Twelve electrical units of a 48 V vehicle should be wired on the bench and lowered into its side bay as one assembly. Design what they are mounted on. One per vehicle, 60 a year.

The bay is 560 mm long. An M12 switch is screwed through each end wall, 127 mm from the girder, one 170 mm and the other 262 mm above the floor. Each stands 20 mm into the bay, which leaves 520 mm free on the way down. Its floor is clear for 187 mm from the girder outward and has four M6 threads on 412 × 160 mm, centred 95 mm from the girder. Sleeves 15 mm high stand on them.

Units, width × length in mm:
- 130 long: traction drive 50, steering drive 36, lift drive 36, terminal block 50, fuse holder 50, precharge unit 26, converter 52, radio 40.
- 50 × 50: three contactors and a diode module.

Each has a 3 mm lug at both ends with an M4 hole 9 mm beyond the body; the lug goes on for 6 mm more. Together they weigh 6.3 kg. Keep the three drives together at one end. Expect vibration from floor joints.

Placed side by side, with the four small units in two stacked pairs, the widths add up to 440 mm. A plate of 516 × 180 mm holds them in one row with gaps of 6 to 13 mm for air, and it drops into the bay with only 2 mm to spare past the switch at each end. That is tight for a wired assembly, so the switches are screwed back by 10 mm first and set again afterwards. Once down, the plate has 22 mm at each end.

I use 4 mm S235. It gives an M4 thread nearly six turns, so all 24 unit screws go straight into the plate and no nuts are needed underneath. The screw tips come out 1 mm below, into the 15 mm space over the floor.

The drives and terminal block stand at one end, so their supply leads are short. The four 6.6 mm mounting holes lie between the lugs, where a long key reaches them from above with all units fitted.

The plate is laser cut, tapped and zinc plated, which keeps bare metal contact under the units' feet.

The part in CadQuery (millimetres):

```python
"""Power plate."""

import cadquery as cq

PLATE_T = 4
PLATE_SIZE = (516, 180)
PLATE_SCREWS = (412, 160)
FOOT_REACH = 9
UNITS = {"Traction drive": (50, 130, 130), "Steering drive": (36, 130, 130), "Lift drive": (36, 130, 130), "Terminal block": (50, 130, 45),
         "Contactor": (50, 50, 70), "Charge diodes": (50, 50, 70), "Fuse holder": (50, 130, 40), "Precharge unit": (26, 130, 30), "Converter": (52, 130, 60),
         "Radio": (40, 130, 80), "Vehicle controller": (96, 130, 55), "Safety controller": (68, 130, 100), "Brake chopper": (26, 130, 110)}
DRIVE_ROW = [("Traction drive", 232, 0), ("Steering drive", 180, 0), ("Lift drive", 134, 0), ("Terminal block", 78, 0)]
POWER_ROW = DRIVE_ROW + [("Contactor", 20, -44), ("Contactor", 20, 44), ("Contactor", -36, 44), ("Charge diodes", -36, -44), ("Fuse holder", -92, 0),
                         ("Precharge unit", -136, 0), ("Converter", -181, 0), ("Radio", -234, 0)]
CLEAR = {3: 3.4, 4: 4.5, 5: 5.5, 6: 6.6, 8: 9, 10: 11, 12: 13.5}  # ISO 273 medium

unit_holes = [(x, y + side * (UNITS[name][1] / 2 + FOOT_REACH)) for name, x, y in POWER_ROW for side in (-1, 1)]

plate = (
    cq.Workplane("XY")
    .rect(*PLATE_SIZE)
    .extrude(PLATE_T)
    .edges("|Z")
    .fillet(6)
    .faces(">Z")
    .workplane(origin=(0, 0, PLATE_T))
    .rarray(*PLATE_SCREWS, 2, 2)
    .hole(CLEAR[6])
    .pushPoints(unit_holes)
    .hole(4)  # M4
)

result = plate
```
